A wire belt carries hot, oily parts between two aluminium walls. Design the strip that keeps them off one edge of the belt, over its whole run.

Heights are from the wall's underside, depths from its inner face. The walls are 1,800 mm long and stand 296 mm apart, with a cap across each end. The belt is 283 mm wide, centred, and its top runs at 131.4 mm. At least 220 mm must stay clear for parts between the two strips.

Each wall has a groove 6.1 mm deep, from 205.9 to 217.2 mm high. In it stands a lip 2.8 mm thick, set back 0.6 mm, with a round crest at 213 mm. A 4 mm silicone cord can be pressed in above the crest.

Parts weigh up to 15 kg, arrive at up to 220 °C and may lean on the strip. Hands touch it during cleaning. We need 200 a year.

Parts at 220 °C rule out common plastics, so the guide is 1.5 mm 304 sheet, laser-cut, folded and brushed.

- **Skirt:** it leaves the wall at 171 mm, slopes inward at 30° from vertical and ends 1.5 mm above the belt. It covers the belt's edge by about 17 mm and leaves about 250 mm clear.
- **Load:** a 15 kg part resting on the slope presses with 147 × sin 30° = 74 N. At the skirt's edge, 44 mm from the bend and shared by 100 mm of length, that gives 74 × 44 / 37.5 = 87 MPa.
- **Hem:** it is 4 mm wide inside and hangs over the 2.8 mm lip. The 0.6 mm on each side takes the tolerances of extrusion and folding. Its free edge is cut back at both ends, so that it starts easily when slid on.
- **Length:** 1,798.4 mm leaves 0.8 mm at each end cap for growth in the heat.
- **Edges:** the cut outline is chamfered 0.3 mm on both sides for the hands that clean it.

The part in CadQuery (millimetres):

```python
"""Guide."""

import math
import cadquery as cq

EDGE_BREAK = 0.3  # of sheet edges that a hand meets
LENGTH = 1800
BODY_Z = 570
GUIDE_PLAY = 0.8
STRIP_V = 113
HEM_R = 2
HEM_V = 211
HEM_L = 4.5
HEM_LEAD_IN = (12, 3.5)
HEM_PLAY = 0.6  # on each side of the lip and behind the hem: the guide slides on over the tolerances of die and brake
CROSS_H = 25
GUIDE_L = LENGTH - 2 * GUIDE_PLAY
BED_T = 1.5
WIRE_T = 1.2
ROD_D = 2
GUIDE_T, GUIDE_BEND_V, GUIDE_ANGLE, GUIDE_GAP, GUIDE_CORNER = 1.5, 171, 30, 1.5, 5
BED_TOP = BODY_Z + STRIP_V + CROSS_H / 2 + BED_T
BELT_T = ROD_D + 2 * WIRE_T
BELT_TOP = BED_TOP + BELT_T
GUIDE_SLOPE = math.radians(GUIDE_ANGLE)
GROOVE_BACK = 2 * HEM_R + GUIDE_T + HEM_PLAY
GUIDE_SKIRT = (BODY_Z + GUIDE_BEND_V - BELT_TOP - GUIDE_GAP) / math.cos(GUIDE_SLOPE) - (GUIDE_T / 2 - EDGE_BREAK) * math.tan(GUIDE_SLOPE)


def on_bend(radius, angle):
    """A point of the bend above the skirt, at an angle down from the horizontal."""
    middle = GUIDE_BEND_V + 1.5 * GUIDE_T * math.tan(GUIDE_SLOPE / 2)
    return (-2 * GUIDE_T + radius * math.cos(angle), middle - radius * math.sin(angle))


def edges_broken(sheet, thick):
    """A sheet piece with its cut outline chamfered on both sides."""
    # the edges across the sheet and the full-length lines of the bends stay as they are
    outline = sheet.edges().filter(lambda edge: abs(edge.Length() - thick) > 0.001 and edge.Length() < GUIDE_L - 1)
    return outline.chamfer(EDGE_BREAK)


def hem_lead_ins():
    """The corners that are cut off both ends of the hem's edge."""
    long, high = HEM_LEAD_IN
    corner = (
        cq.Workplane("YZ", origin=(HEM_R, 0, HEM_V - HEM_L))
        .polyline([(GUIDE_L / 2 - long, 0), (GUIDE_L / 2, 0), (GUIDE_L / 2, high)])
        .close()
        .extrude(GROOVE_BACK)
    )
    return corner, corner.mirror("XZ")


def make_guide():
    edge = (-GUIDE_T / 2 - GUIDE_SKIRT * math.sin(GUIDE_SLOPE), GUIDE_BEND_V - GUIDE_SKIRT * math.cos(GUIDE_SLOPE))
    across = (GUIDE_T / 2 * math.cos(GUIDE_SLOPE), -GUIDE_T / 2 * math.sin(GUIDE_SLOPE))
    guide = (
        cq.Workplane("XZ", origin=(0, GUIDE_L / 2, 0))
        .moveTo(2 * HEM_R, HEM_V - HEM_L)
        .lineTo(2 * HEM_R, HEM_V)
        .threePointArc((HEM_R, HEM_V + HEM_R), (0, HEM_V))  # the hem hangs on the crest of the profile's lip
        .lineTo(*on_bend(2 * GUIDE_T, 0))
        .threePointArc(on_bend(2 * GUIDE_T, GUIDE_SLOPE / 2), on_bend(2 * GUIDE_T, GUIDE_SLOPE))
        .lineTo(edge[0] + across[0], edge[1] + across[1])
        .lineTo(edge[0] - across[0], edge[1] - across[1])
        .lineTo(*on_bend(GUIDE_T, GUIDE_SLOPE))
        .threePointArc(on_bend(GUIDE_T, GUIDE_SLOPE / 2), on_bend(GUIDE_T, 0))
        .lineTo(-GUIDE_T, HEM_V)
        .threePointArc((HEM_R, HEM_V + HEM_R + GUIDE_T), (2 * HEM_R + GUIDE_T, HEM_V))
        .lineTo(2 * HEM_R + GUIDE_T, HEM_V - HEM_L)
        .close()
        .extrude(GUIDE_L)
    )
    guide = guide.faces("<Z").edges("<Y or >Y").fillet(GUIDE_CORNER)
    for corner in hem_lead_ins():
        guide = guide.cut(corner)
    return edges_broken(guide, GUIDE_T)


result = make_guide()
```
